- Fixed axle of a mower's hub-motor wheel. The wheel turns round it.
- Positions run outward along the axis from the wheel's datum plane, in mm.
- Clamp in the chassis: −102 to −54. Its channel is 13.06 wide and presses on 14.9 of height.
- Shaft seal for a 15 shaft: −4.5 to 2.5.
- Bearing 15 × 35 × 11: 4 to 15. Bearing 12 × 28 × 8: 39 to 47, with a 1 mm wave washer inboard of it. Both outer rings turn and are pressed in; both must slide onto the axle.
- Stator: bore 17 with two flats 15 apart, 25 to 37.
- A 4 mm motor cable enters from above between 15 and 25 and leaves at the inboard end, which may reach −118.
- Load: 200 N upward at 33.5, and 8 N m about the axis.
- Wet outdoors. 120,000 a year.

The seats for bearings, seal and stator are round and coaxial, so I turn this part and mill only its flats. Starting from hollow stainless 303 bar gives the 8 mm cable bore without deep drilling.

The inner rings stand still, so their seats may slide: 14.99 and 11.99 mm. Between them a 19.5 mm collar, from 15 to 25, stops the larger bearing on one side and the stator on the other. The cable enters through a 6.5 mm hole in one wall of this collar, the thickest section. The stator is pressed on 17.02 mm, and two flats take its torque.

The worst bending is at the clamp's outer end: 200 N × 87.5 mm = 17.5 N m. There the tube is 15 mm outside and 8 inside, with flats 13 mm apart, and sees about 58 MPa. The flats face fore and aft, so they take almost nothing from the height that resists the load. They also stop the axle turning in its clamp.

The model, in build123d:

```python
"""Wheel axle. Its axis is z, outward from the wheel's datum plane at z = 0; y points up."""

import math
from build123d import *

SIDES = (1, -1)
WHEEL_X = 214
INNER_BEARING = 4
OUTER_BEARING = 39
STATOR_AT = 25
WAVE_ROOM = 1  # a wave washer behind the 6001 takes up the stack's scatter
AXLE_END, AXLE_BORE, AXLE_FLATS, STATOR_FLATS, CABLE_HOLE, CABLE_HOLE_D = -112, 8, 13, 15, 20, 6.5
CLAMP_X = 136
CLAMP_LENGTH = 48


def slope(degrees):
    return math.tan(math.radians(degrees))


def box(x0, x1, y0, y1, z0, z1):
    return Solid.make_box(abs(x1 - x0), abs(y1 - y0), abs(z1 - z0), Plane((min(x0, x1), min(y0, y1), min(z0, z1))))


def post(d, z0, z1, x=0, y=0, draft=0, plane=Plane.XY):
    """A round boss or hole, d across at z0, narrowing by the draft toward z1."""
    base = Plane(plane.from_local_coords((x, y, z0)), x_dir=plane.x_dir, z_dir=plane.z_dir * (1 if z1 > z0 else -1))
    return Solid.make_cone(d / 2, d / 2 - abs(z1 - z0) * slope(draft), abs(z1 - z0), base) if draft else Solid.make_cylinder(d / 2, abs(z1 - z0), base)


def cut(*tools):
    add(list(tools), mode=Mode.SUBTRACT)


FRONT = Plane((0, 0, 0), x_dir=(1, 0, 0), z_dir=(0, -1, 0))  # x fore and aft, y outward along the axle, z down


def revolved(profile):
    """Adds a section of (radius, height), turned about z, to the piece in hand."""
    with BuildSketch(Plane.XZ) as section:
        Polygon(*profile, align=None)
    revolve(section.sketch, Axis.Z)


AXLE_SHOULDER = OUTER_BEARING - WAVE_ROOM
AXLE_PROFILE = [(6.9, AXLE_END), (7.495, AXLE_END + 1.6), (7.495, INNER_BEARING + 11), (9.75, INNER_BEARING + 11), (9.75, STATOR_AT), (8.51, STATOR_AT),
                (8.51, AXLE_SHOULDER - 0.3), (8.21, AXLE_SHOULDER), (5.995, AXLE_SHOULDER), (5.995, OUTER_BEARING + 7.5), (5.495, OUTER_BEARING + 8)]
FLATS_AT = (CLAMP_X - WHEEL_X - CLAMP_LENGTH / 2 - 0.1, CLAMP_X - WHEEL_X + CLAMP_LENGTH / 2 + 0.1)

with BuildPart() as axle:
    revolved([(AXLE_BORE / 2, AXLE_END), *AXLE_PROFILE, (AXLE_BORE / 2, OUTER_BEARING + 8)])
    cut(*(box(s * AXLE_FLATS / 2, s * 10, -10, 10, *FLATS_AT) for s in SIDES))
    cut(*(box(s * STATOR_FLATS / 2, s * 10, -10, 10, STATOR_AT, OUTER_BEARING) for s in SIDES))
    cut(post(CABLE_HOLE_D, 0, -12, 0, CABLE_HOLE, plane=FRONT))

result = axle.part
```
